A 1.3 kg work lamp with a horn hangs under a crane's boom, and it needs something to be screwed to. The boom's underside is a V: its keel would come to a point 97.6 mm below the boom's axis, and from there the faces rise at 30° to both sides. The lamp's yoke is a U of 4 mm metal, open upwards, 60 mm wide inside and 42 mm long, with its floor 123 mm below the boom's axis. Two M5 × 10 screws go in from each side, 102 mm below the axis and 24 mm apart along the boom. Steel plates stand 58 mm to each side of the middle. They are welded to the boom after this part; their lower edges slope down to the rear, pass 17 mm above the rear screws and reach the screws' height 26 mm behind them. Expect rain and jolts from rough yards. We need 60 a year.

The yoke wants two upright faces just under 60 mm apart, and the boom offers only a V. A U-shaped channel bridges the two: its legs are welded to the sloping faces and its flanks fill the yoke.

It is folded from 5 mm S235 with two bends, 59 mm wide outside and 39 mm high. Its floor ends 1 mm above the yoke's. The legs are cut square; their inner edges touch the slope, and on the outside a gap of about 3 mm stays open as a groove for the weld. This saves a bevel cut.

The channel is 1 mm narrower than the yoke is inside. At the same 60 mm, 0.1 mm of paint on each flank would make it 0.2 mm too wide, and the folding can add another 0.5 mm. The outside width of 59 mm is held within 0.5 mm, so the painted channel measures 59.7 mm at most and goes into the yoke; the screws then draw the yoke's legs against it.

The M5 threads are in the legs themselves, so no nuts have to be held inside the channel. After the yoke's 4 mm, 6 mm of each screw is left for the 5 mm wall. The channel is 145 mm long, with the holes near its front end, where a key reaches the screws under the plates' edges.

CAD program (build123d, mm):

```python
"""Lamp bracket, where it sits on the crane: x runs rearward from the front axle, y to the right, z up from the floor.
The boom's axis lies at z = BOOM_Z."""

import math
from build123d import *

def cos(degrees):
    return math.cos(math.radians(degrees))


def tan(degrees):
    return math.tan(math.radians(degrees))


BOOM_Z = 1302
ROOF = 30
WALL = 5
BASE = (58, 84.5, 6, 14)
LAMP_BRACKET_X, LAMP_BRACKET_Y, LAMP_BRACKET_Z, LAMP_SCREWS = (795, 940), 29.5, 1180, [(812, 1200), (836, 1200)]  # 59 wide, within 0.5: painted, it still goes into the 60 mm yoke


def outline(points):
    """A polygon. A third number rounds that corner, or chamfers it if negative."""
    corners = [p[:2] for p in points]
    if sum(a[0] * b[1] - a[1] * b[0] for a, b in zip(corners, corners[1:] + corners[:1])) < 0:
        corners.reverse()
    with BuildSketch() as shape:
        Polygon(*corners, align=None)
        for x, y, size in (p for p in points if len(p) == 3 and p[2]):
            (fillet if size > 0 else chamfer)(shape.vertices().sort_by_distance((x, y, 0))[0], abs(size))
    return shape.sketch


def folded(points, t, r):
    """Section of a folded sheet: the points run along one face, and the metal lies to their left."""
    ways = [(Vector(b[:2]) - Vector(a[:2])).normalized() for a, b in zip(points, points[1:])]
    near, far = [], []
    for point, a, b in zip(points, ways[:1] + ways, ways + ways[-1:]):
        turn, radius = a.cross(b).Z, point[2] if len(point) == 3 else r
        radii = (0, 0) if abs(turn) < 1e-6 or not radius else (radius + t, radius) if turn > 0 else (radius, radius + t)
        shift = Vector(-a.Y - b.Y, a.X + b.X) * (t / (1 + a.dot(b)))
        near.append((*point[:2], radii[0]))
        far.append((point[0] + shift.X, point[1] + shift.Y, radii[1]))
    return outline(near + far[::-1])


def at(point, way=(0, 0, 1), x=None):
    """A place whose z points that way."""
    return Location(Plane(point, x_dir=x or ((0, 1, 0) if abs(way[0]) > 0.99 else Vector(1, 0, 0) - Vector(way).normalized() * Vector(way).normalized().X), z_dir=way))


def outward(x, y, z, side):
    """A place y from the middle on that side, whose z points outward."""
    return at((x, side * y, z), (0, side, 0))


top = BOOM_Z - BASE[1] / cos(ROOF) + (LAMP_BRACKET_Y - WALL) * tan(ROOF)
y, z = LAMP_BRACKET_Y, LAMP_BRACKET_Z
with BuildPart() as bracket:
    extrude(Plane.YZ.offset(LAMP_BRACKET_X[0]) * folded([(-y, top), (-y, z), (y, z), (y, top)], WALL, 5), LAMP_BRACKET_X[1] - LAMP_BRACKET_X[0])
    with Locations(*[outward(x, 0, z, 1) for x, z in LAMP_SCREWS]):
        Cylinder(5 / 2, 2 * y, mode=Mode.SUBTRACT)  # M5

result = bracket.part
```
